A steel hose barb leaves a glass vacuum tank through a 13 mm hole, and steel must never touch the glass. Design the piece that separates them and seals the hole from inside.

Measured outward from the wall's inner face:
- The glass is 12.5 mm thick, with 0.5 mm chamfers at both ends of the hole.
- The barb's M10 shank runs through the hole. Its hexagon head, 17 mm across flats, stays inside the tank.
- A rubber washer, 13 mm bore and 3 mm thick, lies on the outer face. A 21 mm collar screwed on the barb must squeeze it to 2.4 mm, no further.

The hole's axis is 16 mm above the tank's floor, and a fillet takes up the lowest 6 mm of wall. Pushing the hose on drives the barb inward with 45 N. Vacuum can reach 100 kPa. Waste wets the part: water, alcohols, acetonitrile, ethyl acetate, hexane and dichloromethane, at 5 to 40 °C. We need 500 a year.

One flanged sleeve does all three jobs: it seals, lines the hole and stops the collar. PTFE bears every solvent listed and is soft enough to seat on glass. At 500 a year it is turned from bar.

The sleeve is 12.8 mm across, 0.1 mm clear of the glass all round, and its 10.1 mm bore slips over the M10 shank. That leaves a 1.35 mm wall.

Overall length is 2 + 12.5 + 2.4 = 16.9 mm: flange, glass and squeezed washer. The collar meets the sleeve's end just as the washer reaches 2.4 mm, so the squeeze doesn't depend on the fitter's hand.

The flange is 18 mm across and 2 mm thick. It seals on the flat ring outside the 14 mm chamfer, and its lower edge stays 1 mm above the fillet. Vacuum and the hose's push both tend to lift it off the glass. The washer pulls it back, and also follows the PTFE as it creeps.

The model, in FreeCAD:

```python
"""Barb bush, along z, which points out of the tank.

z = 0 is the flange's face under the barb's head; the wall's inner face is at z = BUSH_T.
HEAD_AT and COLLAR_AT count from the wall's outer face instead.
"""

import FreeCAD as App
import Part
from FreeCAD import Vector

WALL = 15
PANEL_DEPTH = 2.5
PANEL_T = WALL - PANEL_DEPTH
BUSH_D, BUSH_T, SLEEVE_D, BUSH_BORE = 18, 2, 12.8, 10.1  # PTFE: the flange seals, the sleeve keeps steel off the glass
WASHER_T = 3
WASHER_SQUEEZE = 0.6
HEAD_AT, COLLAR_AT = -PANEL_T - BUSH_T, WASHER_T - WASHER_SQUEEZE
BUSH_L = COLLAR_AT - HEAD_AT  # the collar stops on the sleeve's end

flange = Part.makeCylinder(BUSH_D / 2, BUSH_T)
sleeve = Part.makeCylinder(SLEEVE_D / 2, BUSH_L)
bore = Part.makeCylinder(BUSH_BORE / 2, BUSH_L + 2, Vector(0, 0, -1))
bush = flange.fuse(sleeve).cut(bore).removeSplitter()

result = bush
Part.show(result)
```
